A wheeled robot's chassis has a floor plate and a top frame, held 150 mm apart at four corners. Design the spacer for those corners; 8 a year.

Datum: floor plate's top, drive axle (y = 0), robot's middle (x = 0).
- Two M6 bolts from below and two from above, at x = 184 and 204, y = 110. Each reaches 12 mm into the spacer.
- One M5 × 30 countersunk screw from above at x = 215, y = 110, through the 8 mm frame. It must start while springs still hold the frame 17 mm up, then pull it down.
- A side plate lies against x = 224, with M4 screws at y = 105, 36 and 114 mm up.
- Room: x from 165 to 224, y from 95 (a turning tyre) to 122.
- Load: 240 N down, or 120 N up from a wheel spring.
- One design must serve all four corners.

The load is small: 240 N on 50 × 20 mm is 0.24 MPa. The screws set the size.

I saw the pillar from 6061 flat bar, 50 × 20 mm, and cut it 150 mm long. The outer face lies on the side plate, and y from 100 to 120 leaves 5 mm to the tyre. The M6 threads sit in the middle of the 20 mm, with 7 mm of metal on each side, and are 15 mm deep for 12 mm of bolt.

The M5 thread is 24 mm deep, because the screw ends 22 mm in once the frame is down. Its drill stops at about 26 mm, short of the side plate's thread at 36 mm.

Both ends carry the same holes. Turned end over end, the pillar therefore fits the opposite hand, and one drilling jig does all eight.

The part in CadQuery (millimetres):

```python
"""Pillar. Both ends are alike, so that it stands in any corner.

The origin is the middle of its lower end, which stands at x = 199, y = 110 on the floor plate.
Heights among the constants count from the ground, 108 mm below the floor plate's top.
"""

import cadquery as cq

PITCH = {2: 0.4, 3: 0.5, 4: 0.7, 5: 0.8, 6: 1, 8: 1.25, 10: 1.5}
SKIN = 2
HALF_WIDTH = 231
TOP_Z = 268
FLOOR_Z, FLOOR_T, FRAME_T, SIDE_T = 100, 8, 8, 5
FLOOR_TOP, FRAME_TOP = FLOOR_Z + FLOOR_T, TOP_Z - SKIN
FRAME_Z, COVER_X = FRAME_TOP - FRAME_T, HALF_WIDTH - SKIN
CHASSIS_X = COVER_X - SIDE_T
WELL_Y = 100
PILLAR_W, PILLAR_D = 50, 20
PILLAR_AT = (CHASSIS_X - PILLAR_W / 2, WELL_Y + PILLAR_D / 2)
POST_BOLTS, FRAME_SCREW = [(184, PILLAR_AT[1]), (204, PILLAR_AT[1])], (215, PILLAR_AT[1])
SIDE_FRAME_SCREWS = [(end * 105, z) for end in (-1, 1) for z in (FLOOR_TOP + 36, FRAME_Z - 36)]


def tapped(body, plane, points, d, depth):
    """Blind threads, drilled three pitches deeper."""
    return (
        body.copyWorkplane(cq.Workplane(plane))
        .pushPoints(points)
        .hole(d, depth)
        .pushPoints(points)
        .hole(round(d - PITCH[d], 1), depth + 3 * PITCH[d])
    )


def from_middle(points, middle):
    return [(x - middle[0], y - middle[1]) for x, y in points]


height, bolts, screws = FRAME_Z - FLOOR_TOP, from_middle(POST_BOLTS, PILLAR_AT), from_middle([FRAME_SCREW], PILLAR_AT)
top = cq.Plane(origin=(0, 0, height), xDir=(1, 0, 0), normal=(0, 0, 1))
bottom = cq.Plane(origin=(0, 0, 0), xDir=(1, 0, 0), normal=(0, 0, -1))
side = cq.Plane.named("YZ", origin=(PILLAR_W / 2, 0, 0))

pillar = cq.Workplane("XY").box(PILLAR_W, PILLAR_D, height, centered=(True, True, False))
for end in (top, bottom):
    pillar = tapped(pillar, end, bolts, 6, 15)
    pillar = tapped(pillar, end, screws, 5, 24)
side_screws = [(SIDE_FRAME_SCREWS[-1][0] - PILLAR_AT[1], z - FLOOR_TOP) for _, z in SIDE_FRAME_SCREWS[:2]]
pillar = tapped(pillar, side, side_screws, 4, 9)

result = pillar
```
